This part keeps the base of a ball launcher from dropping off when someone lifts the machine by its top; with the feet still stuck to the table, the pull reaches 30 N. The drum's 20 mm spindle comes down through a 24.1 mm bore in the base and ends 0.4 mm below the base's underside, with a central pilot 8.5 mm deep for a 2.9 by 9.5 mm tapping screw, whose head is 5.5 mm across and 2.4 mm high. The part turns with the spindle, 21° each way, and must not drag on the base in normal use; the leg mountings begin 25 mm from the axis, and 20,000 are needed a year.

A disc on the spindle's end does the job. At 32 mm across it reaches 4 mm beyond the edge of the bore, and the spindle's 0.4 mm of extra length keeps it clear of the base until the machine is lifted.

It is moulded in ABS, 2.5 mm thick. Taken as a plain plate bent round the screw head, 30 N × 11 mm over a circumference of 2π × 2.75 mm gives 19 N mm per mm, or 18 MPa, under half of what ABS bears. The screw still has 7 mm of thread in the spindle.

A rim stands 2.5 mm further down round the edge. It stiffens the disc and hides the 2.4 mm screw head. The faces are drafted, and the mould parts at the flat face without slides.

The model, in FreeCAD:

```python
"""Pivot cap. Screwed onto the spindle's end; it keeps the base on"""

import FreeCAD as App
import Part
from FreeCAD import Vector

WALL = 2
CLEAR_D = 3.4
BUSH_D = 24
CAP_T = 2.5

r = BUSH_D / 2 + 4
points = [
    Vector(CLEAR_D / 2, 0, 0),
    Vector(r, 0, 0),
    Vector(r - 0.2, 0, -2 * CAP_T),
    Vector(r - WALL, 0, -2 * CAP_T),
    Vector(r - WALL - 0.1, 0, -CAP_T),
    Vector(CLEAR_D / 2, 0, -CAP_T),
]
half = Part.Face(Part.makePolygon(points + points[:1]))
cap = half.revolve(Vector(0, 0, 0), Vector(0, 0, 1), 360)

# the outer edge of the rim and the inner corner under the cap
rounds = [
    e for e in cap.Edges
    if e.isClosed() and any(e.Vertexes[0].Point.isEqual(points[i], 1e-5) for i in (2, 4))
]
cap = cap.makeFillet(1, rounds)

result = cap
Part.show(result)
```
